The wearer's socket stands on this piece at the knee of a powered prosthetic leg, which passes 1,000 N of weight and up to 90 N m to the knee shaft without lash; four are needed a year. With the knee straight and the knee axis as datum, a standard pyramid adapter, 48 mm square with four M6 screws on a 36 mm square reaching 7 mm below its base, sits 18 mm above the axis and is centred 15 mm ahead of it, while the shaft is an 18.8 mm hexagon, free over 48 mm between its neighbours. Underneath, an arm leaves a hollow of 16.5 mm radius round the axis and has a flat top 4 mm above it, which starts 20.5 mm ahead and slopes off toward the hollow, 6 mm down in 7, with a soft round pad 32 mm ahead that stands 2.8 mm proud of the top; the piece must meet the pad 5° past straight and lie flat on the arm 5° later. With the knee bent, the adapter's rear edge meets a second pad at 115°, and 6° later the piece's back, flush with that edge, must lie flat on a rear face of the arm that starts at the hollow.

Everything here can be one profile carried through 48 mm, so I mill it from 7075 and broach the hexagon from end to end.

A barrel of 15.5 mm radius surrounds the shaft. It clears the arm's hollow by 1 mm and leaves 4.6 mm of wall at the hexagon's corners. The hexagon has 0.04 mm of play for retaining compound, which takes out the lash.

The deck on top matches the adapter's 48 mm square. Its underside rises forward at 10°, so that after 10° of over-extension it lies flat on the arm and doesn't strike with an edge.

The deck's back, 9 mm behind the axis, is the stop for the bent knee, and it lands flat. The arm's edge meets it √(16.5² - 9²) = 13.8 mm above the axis, so the fillet from back to barrel is only 2 mm, which ends at 13.6 mm. A 5 mm fillet, as at the front, would reach 15.0 mm, and the edge would strike it 0.13 mm early. I mill the small one from both ends.

At 90 N m each M6 screw on the pulled side sees 90 / 0.036 / 2 = 1.25 kN, which 7 mm of thread in 7075 holds. The deck is about 8 mm thick at the front pair, so those holes run through, and the rear pair opens into the hexagon. A 7 mm hole along the deck saves weight.

CAD program (CadQuery, mm):

```python
"""Knee bracket. The knee axis is z, y is up and -x is ahead; the piece runs from z = -52 to z = -4."""

import math
import cadquery as cq


def polar(start, length, angle, across=0):
    """The point that lies length along, and across to the left of, the heading angle."""
    c, s = math.cos(math.radians(angle)), math.sin(math.radians(angle))
    return (start[0] + length * c - across * s, start[1] + length * s + across * c)


def turned(point, angle):
    return polar((0, 0), point[0], angle, point[1])


KNEE_EXTENSION = 5
HEX_PLAY = 0.04
JOINT_HEX = 18.8
OUTPUT_HUB_Z = (-4, 5.1)
KNEE_BRACKET_END = -52
CUSHION = 5
BARREL_R = 15.5
DECK_Y, DECK_FRONT, DECK_BACK = 18, -39, 9  # the knee bracket's top, under the pyramid
DECK_HOLLOW, DECK_HOLLOW_D = (-13.5, 11.5), 7
PYRAMID_HOLES = 36
PYRAMID_THREAD = 12
PYRAMID_AT = ((DECK_FRONT + DECK_BACK) / 2, DECK_Y, (KNEE_BRACKET_END + OUTPUT_HUB_Z[0]) / 2)
PYRAMID_SCREWS = [(PYRAMID_AT[0] + a * PYRAMID_HOLES / 2, PYRAMID_AT[2] + b * PYRAMID_HOLES / 2) for a in (-1, 1) for b in (-1, 1)]
BEAM_TOP = 4
NOSE_R = 2
LENGTH = OUTPUT_HUB_Z[0] - KNEE_BRACKET_END


def hexagon(across_flats):
    """The corners of a hexagon, the first of them on +x."""
    return [polar((0, 0), across_flats / math.sqrt(3), 60 * i) for i in range(6)]


def knee_bracket_body():
    """The nose's underside rises, so that it lies flat on the beam when the pad is squeezed home."""
    slope = -KNEE_EXTENSION - CUSHION
    tip = turned((DECK_FRONT, BEAM_TOP + NOSE_R), slope)
    underside = turned((DECK_FRONT, BEAM_TOP), slope)
    root = turned((0, BEAM_TOP), slope)
    base = cq.Workplane("XY", origin=(0, 0, KNEE_BRACKET_END))
    deck = (
        base.moveTo(DECK_BACK, DECK_Y)
        .lineTo(tip[0], DECK_Y)
        .tangentArcPoint((tip[0] - NOSE_R, DECK_Y - NOSE_R), relative=False)
        .lineTo(tip[0] - NOSE_R, tip[1])
        .tangentArcPoint(underside, relative=False)
        .lineTo(*root)
        .lineTo(DECK_BACK, root[1])
        .close()
        .extrude(LENGTH)
    )
    body = deck.union(base.circle(BARREL_R).extrude(LENGTH))

    # where the deck meets the barrel
    front = turned((-math.sqrt(BARREL_R**2 - BEAM_TOP**2), BEAM_TOP), slope)
    rear = (DECK_BACK, math.sqrt(BARREL_R**2 - DECK_BACK**2))
    for corner, r in ((front, 5), (rear, 2)):  # the rear fillet ends below the edge of the beam's hollow, so that the deck's back lands flat
        body = body.edges("|Z").edges(cq.selectors.NearestToPointSelector((*corner, PYRAMID_AT[2]))).fillet(r)
    return body


joint_socket = (
    cq.Workplane("XY", origin=(0, 0, KNEE_BRACKET_END))
    .polyline(hexagon(JOINT_HEX + HEX_PLAY))
    .close()
    .extrude(LENGTH)
)
deck_hollow = (
    cq.Workplane("XY", origin=(0, 0, KNEE_BRACKET_END))
    .center(*DECK_HOLLOW)
    .circle(DECK_HOLLOW_D / 2)
    .extrude(LENGTH)
)
pyramid_taps = (
    cq.Workplane("XZ", origin=(0, DECK_Y, 0))
    .pushPoints(PYRAMID_SCREWS)
    .circle(6 / 2)
    .extrude(PYRAMID_THREAD)
)

result = knee_bracket_body().cut(joint_socket).cut(deck_hollow).cut(pyramid_taps)
```
